A warehouse robot's two nose casters sit on the ends of a beam that tilts on uneven floors. This part joins one caster to the beam and also ends the tilt. Positions are from the caster's centre, at its top face.

- Caster: plate 76 × 76, M8 holes on 56 × 56, wheel trailing 28 mm and swivelling freely.
- Beam: a flat seat level with the caster's top, 40 to 65 mm behind, from 34 mm inboard to 38 mm outboard.
- The beam tilts about a line 180 mm inboard and 28 mm below. At 2° the part must land on a steel edge that lies 70 to 74 mm behind and 7.6 mm below.
- Inboard, the frame begins at 43 mm.
- Above, the lower edge of a 2 mm sheet hangs at 16 mm. It runs across, 0 to 2 mm ahead, reaches 7 mm outboard and turns forward there. The part and the caster's nuts must clear it at full tilt.
- Load: 600 N up in braking.
- 400 a year, indoors.

The part has to be a bracket and a stop at once, and a flat plate does both. I laser-cut it from 8 mm 6061-T6, 76 wide and 116 long.

- **Length:** it reaches 78 mm back, past the steel edge. Its outer end is 218 mm from the tilt line, and 218 × sin 2° = 7.6 mm, so it lands at exactly 2°.
- **Thickness:** at full tilt the part rises 6.5 mm under the sheet edge. With 8 mm of plate that makes 14.5 of the 16 mm. The caster's nuts stand higher, but pass over 10 mm to the side of the sheet.
- **Strength:** with the wheel swung forward, 600 N acts 80.5 mm from the beam screws, so 48 N·m. Even taking only the 40 mm left between and beside the countersinks, 40 × 8² / 6 = 427 mm³ gives 113 MPa, against a yield of 240.
- **Holes:** four of 9 mm for the caster, and two countersunk M8 on the middle of the beam's seat. The countersinks are drilled after cutting.

CAD program (build123d, mm):

```python
"""Caster pad. Joins a nose caster, which is under the origin, to the beam's seat behind it; its tail comes down on the riser, the steel edge behind the beam."""

from build123d import *

SIDES = (1, -1)


def four(x, y):
    return [(i * x, j * y) for j in SIDES for i in SIDES]


CLEAR = {3: 3.4, 4: 4.5, 5: 5.5, 6: 6.6, 8: 9}
SINK = {3: 6.9, 4: 9, 5: 11.3, 6: 13.5, 8: 18}  # ISO 10642 heads
RISER_Y = 183
CASTER_Y = 255
CASTER_PLATE = 76
CASTER_HOLES = four(28, 28)
PAD_T = 8
BEAM_BACK = 190
BEAM_T = 25
BEAM_SCREWS = [(s * 16, BEAM_BACK + BEAM_T / 2 - CASTER_Y) for s in SIDES]  # from a caster's middle
PAD_FROM = RISER_Y - 6  # each caster's pad reaches back over the riser, whose edge is the beam's stop


def outline(corners, radii=0):
    """A closed outline; radii: one for all corners, or one for each."""
    radii = radii if isinstance(radii, (list, tuple)) else [radii] * len(corners)
    with BuildSketch() as sketch:
        with BuildLine():
            Polyline(*corners, close=True)
        make_face()
        for corner, radius in zip(corners, radii):
            if radius:
                fillet(sketch.vertices().sort_by_distance(Vector(*corner))[0], radius)
    face = sketch.face()
    return face if face.normal_at().Z > 0 else -face


def rounded(w, h, r, at=(0, 0)):
    with BuildSketch() as sketch:
        with Locations(at):
            RectangleRounded(w, h, r) if r else Rectangle(w, h)
    return sketch.face()


def discs(d, points):
    with BuildSketch() as sketch:
        with Locations(*points):
            Circle(d / 2)
    return sketch.sketch


def cut(shape, plane=Plane.XY, depth=None):
    """Cuts the shape, drawn on the plane, to a depth below it or right through the piece."""
    extrude(plane * shape, amount=depth or 2000, dir=-plane.z_dir, both=not depth, mode=Mode.SUBTRACT)


def drill(d, points, plane=Plane.XY, depth=None):
    cut(discs(d, points), plane, depth)


def lathe(profile, plane=Plane.XZ, axis=Axis.Z, mode=Mode.ADD):
    """Revolves a profile of (radius, height) corners."""
    revolve(plane * outline(profile), axis, mode=mode)


def countersink(size, points, plane, depth=None):
    for point in points:
        down = Plane(plane.from_local_coords(point), plane.x_dir, plane.z_dir.cross(plane.x_dir))
        lathe([(0, 0), (SINK[size] / 2, 0), (0, SINK[size] / 2)], down, Axis(down.origin, down.y_dir), Mode.SUBTRACT)
    drill(CLEAR[size], points, plane, depth)


def level(z):
    return Plane.XY.offset(z)


tail, front = PAD_FROM - CASTER_Y, CASTER_PLATE / 2
with BuildPart() as pad:
    extrude(rounded(CASTER_PLATE, front - tail, 4, (0, (front + tail) / 2)), amount=PAD_T)
    drill(CLEAR[8], CASTER_HOLES)
    countersink(8, BEAM_SCREWS, level(PAD_T))

result = pad.part
```
